Datum: the point midway between two sewing needles, on the table top. x runs against the cloth's motion, z up.
- Job: guide a folded strip up to the needles and hold the cloth down round them.
- Needles at x 0, y ±6 mm, blade 1 mm thick. Sewn thread leaves toward −x.
- Carrier: an upright stainless blade, 1.9 mm thick, standing on the part along y 0 from x 14 to 87.
- Spring lips press the strip onto the top face. They wait 12.5 mm from the centre line and close to 7.5 mm.
- A knife works at x −6 and beyond; another guide begins at x 89.
- Cloth slides past at 125 mm/s; the strip must not snag or be marked.
- 60 pieces yearly.

Cloth rubs on both faces, so the part is polished 304 stainless. It welds directly to the stainless blade. At 1.2 mm it is thin enough to lie inside the fold, and a laser cuts the whole outline.

It runs from x −4 to 87. That passes the needles by 4 mm, stays 2 mm from the knife and leaves 2 mm to the next guide. The width is 22 mm: the edges at ±11 mm pass between the open lips with 1.5 mm to spare, and the closed lips overlap them by 3.5 mm.

Each needle has a slot 2.4 mm wide, so it has 0.7 mm on either side. The slots are open toward −x, because a closed hole would trap the seam as soon as the first stitch was made.

The corners where the strip arrives have a 4 mm radius, those at the needles 1.5 mm.

These radii are in plan only. The laser leaves the edges between the faces and the outline square and sharp, and such edges can snag or mark the strip that slides round them. So all these edges, those of the slots too, are rounded to 0.4 mm at top and bottom and polished before the blade is welded on. The polish also breaks the upright corners at the mouths of the slots.

The two rounds leave 0.41 mm of the 1.21 mm thickness straight, so the slots are still 2.4 mm wide at their narrowest, and the closed lips still have 3 mm of flat under them. At x 87 the round leaves a gap of up to 0.4 mm under the blade's foot; the weld fills it and is dressed flush.

CAD program (FreeCAD, mm):

```python
"""Nose sole."""

import FreeCAD as App
import Part
from FreeCAD import Vector

T1 = 1.21
SOLE_UNDER, SOLE_W = 1.3, 22  # height of the underside over the table top, where it rides on cloth and strip; width
GAUGE = 12
NOSE_X = (-4, 87)
EDGE_R = 0.4  # the strip slides round these edges: polish them after rounding


def slot(a, b, width):
    """A slot along X from a, where it is square, to the centre b of its round end."""
    r = width / 2
    a1, a2 = Vector(a[0], a[1] - r, SOLE_UNDER), Vector(a[0], a[1] + r, SOLE_UNDER)
    b1, b2 = Vector(b[0], b[1] - r, SOLE_UNDER), Vector(b[0], b[1] + r, SOLE_UNDER)
    wire = Part.Wire([
        Part.LineSegment(a1, b1).toShape(),
        Part.Arc(b1, Vector(b[0] + r, b[1], SOLE_UNDER), b2).toShape(),
        Part.LineSegment(b2, a2).toShape(),
        Part.LineSegment(a2, a1).toShape(),
    ])
    return Part.Face(wire).extrude(Vector(0, 0, T1))


# carries the fold on to the needles, and holds the work down round them
sole = Part.makeBox(NOSE_X[1] - NOSE_X[0], SOLE_W, T1, Vector(NOSE_X[0], -SOLE_W / 2, SOLE_UNDER))
for x, radius in zip(NOSE_X, (1.5, 4)):
    corners = [e for e in sole.Edges if e.BoundBox.ZLength > T1 / 2 and abs(e.CenterOfMass.x - x) < 0.01]
    sole = sole.makeFillet(radius, corners)
for y in (-GAUGE / 2, GAUGE / 2):
    sole = sole.cut(slot((NOSE_X[0] - 2, y), (1.5, y), 2.4))

# all edges of the top and the underside
sole = sole.makeFillet(EDGE_R, [e for e in sole.Edges if e.BoundBox.ZLength < T1 / 2])

result = sole
Part.show(result)
```
